- At each end of a demolition machine a steel box carries two folding legs. This part covers the hand hole in the box's outer plate, behind which the leg cylinders' hoses run.
- Datum: centre of the hand hole, on the plate's outer face.
- Hand hole: 160 mm wide, 120 mm high, corner radius 30 mm.
- Four M8 threads at 122 mm to either side and 55 mm up and down. They also hold the plate while it is bored, so they can't move.
- The heads of the leg pins begin 211 mm to either side.
- The box is held by M12 cap screws, which go in through 21 mm driver holes in the outer plate. The nearest two holes are centred 130 mm to either side and 83 mm up.
- Stones and dust strike it. It carries no working load.
- Yearly need: 300.

The threads stand much further out than the hole needs, and they set the size. I make the cover 280 × 150 mm, which leaves 18 mm from the screw centres to the ends and 20 mm to the long edges. It stays 71 mm short of the pin heads. Its upper corners lap 2 mm over the two nearest driver holes, which leaves 19 mm of each open: a 10 mm key passes easily, but the screw's 18 mm head only just, and off centre. So the cover is best put on after the box is bolted up, and taken off before those screws.

The wide lap, 60 mm at each side and 15 mm above and below, keeps stones out without a gasket. Since no working load passes through it, plain S235 is enough, laser-cut 3 mm thick and left flat. Four 9 mm holes take the M8 screws with some play, and 15 mm corner radii take off the sharp points at shin height.

CAD program (OpenSCAD, mm):

```openscad
// Box cover. The origin is on the plate's outer face, 345 mm below the centre of the hand hole; y points up and z outward.

$fn = 96;

eps = 0.1;

CLEAR_8 = 9;
BOX_COVER = [280, 150];
BOX_COVER_Z = 345;
BOX_COVER_R = 15;
BOX_COVER_SCREWS = [for (x = [-122, 122], y = [BOX_COVER_Z - 55, BOX_COVER_Z + 55]) [x, y]];
GUARD_T = 3;

module oblong(size, r) {
    offset(r) square([size[0] - 2 * r, size[1] - 2 * r], center = true);
}

module holes(points, d, start, end) {
    for (p = points)
        translate([p[0], p[1], start]) cylinder(d = d, h = end - start);
}

difference() {
    translate([0, BOX_COVER_Z, 0])
        linear_extrude(GUARD_T) oblong(BOX_COVER, BOX_COVER_R);
    holes(BOX_COVER_SCREWS, CLEAR_8, -eps, GUARD_T + eps);
}
```
